- One of two cheeks that form the upper arm of a small robot, with a servo clamped between them at each end.
- Datum: shoulder axis; x forward, y along the arm. The elbow axis is at (48, 142).
- Shoulder servo: M2.5 threads at (±17.3, 18) and (±11, 45.3). A raised face, 3 mm proud and 26.4 mm wide, runs from the axis to y = 41.2.
- Elbow servo, tail backward: threads at (30, 124.7), (30, 159.3), (2.7, 131) and (2.7, 153). The same raised face runs back to x = 6.8.
- Three M3 posts between the cheeks: (±20.5, 84.5) and (−20.5, 141).
- Brackets 29 mm wide swing ±90° about both axes, 6.6 mm outside the servos' seats.
- The forearm folds down parallel to the arm and needs everything forward of x = 33 below y = 78.
- Each servo can stall at 6 N m, shared by both cheeks.
- 500 a year.

Each cheek ties two servo cases together and must stay thin, because brackets swing 6.6 mm outside its seat. ABS of 5 mm leaves 1.6 mm. It is laser-cut, and as every hole goes straight through, one shape serves left and right.

The servo screws decide the thickness. Half of a 6 N m stall puts about 42 N on the worst M2.5 screw, or 3.3 MPa on the hole's wall.

Two open notches, 27.2 mm wide, take the raised faces with 0.4 mm of play a side, so the plate lies flat on the tabs. The body is 51 mm wide and ends at x = 25.5, clear of the folded forearm. Only the head reaches forward, to x = 34.5, to hold the elbow servo.

Five windows of 31 × 9 mm take out about 7 g. The 10 mm strips beside them carry 3,000 / 41 = 73 N each, or 2.2 MPa beside the post holes.

The part in CadQuery (millimetres):

```python
"""Side plate. The shoulder axis is the origin; the two notches take the raised faces of the servos."""

import cadquery as cq

PLATE = 5
CORNER = 1
CLEAR = {2.5: 2.7, 3: 3.4}
LARGE_SIDE, LARGE_END, LARGE_BOSS = (17.3, 18), (11, 45.3), (26.4, 41.2)
BOSS_PLAY = 0.4
UPPER_ARM = 142
OFFSET = 48
SIDE_W, SIDE_EAR, SIDE_TOP, SIDE_CHAMFER = 51, 13.5, 22, (4.5, 7.5)
SIDE_WINDOW, SIDE_WINDOW_PITCH, SIDE_MID = (31, 9), 14, 84.5
ARM_POSTS = [(-20.5, SIDE_MID), (20.5, SIDE_MID), (-20.5, UPPER_ARM - 1)]


def pair(x, y):
    return [(-x, y), (x, y)]


def both_sides(right):
    return right + [(-x, y) for x, y in reversed(right)]


TAB_HOLES = pair(*LARGE_SIDE) + pair(*LARGE_END)
ELBOW_HOLES = [(OFFSET - y, UPPER_ARM + x) for x, y in TAB_HOLES]
SIDE_SCREWS = TAB_HOLES + ELBOW_HOLES

half, (cx, cy) = SIDE_W / 2, SIDE_CHAMFER
notch, deep = LARGE_BOSS[0] / 2 + BOSS_PLAY, LARGE_BOSS[1] + BOSS_PLAY
nose, top, under = OFFSET - SIDE_EAR, UPPER_ARM + SIDE_TOP, UPPER_ARM - SIDE_TOP

shoulder = both_sides([(half, SIDE_EAR + cy), (half - cx, SIDE_EAR), (notch, SIDE_EAR), (notch, deep)])[::-1]
elbow = [
    (half, under - cy), (nose, under), (nose, UPPER_ARM - notch), (OFFSET - deep, UPPER_ARM - notch),
    (OFFSET - deep, UPPER_ARM + notch), (nose, UPPER_ARM + notch), (nose, top - cx / 2), (nose - cx / 2, top),
    (SIDE_TOP - half, top), (-half, UPPER_ARM),
]

result = (
    cq.Workplane("XY")
    .polyline(shoulder + elbow).close()
    .extrude(PLATE)
    .faces(">Z").workplane(origin=(0, SIDE_MID, PLATE))
    .rarray(1, SIDE_WINDOW_PITCH, 1, 5).rect(*SIDE_WINDOW)
    .cutThruAll()
    .edges("|Z").fillet(CORNER)
    .faces(">Z").workplane(origin=(0, 0, PLATE))
    .pushPoints(SIDE_SCREWS).hole(CLEAR[2.5])
    .faces(">Z").workplane(origin=(0, 0, PLATE))
    .pushPoints(ARM_POSTS).hole(CLEAR[3])
)
```
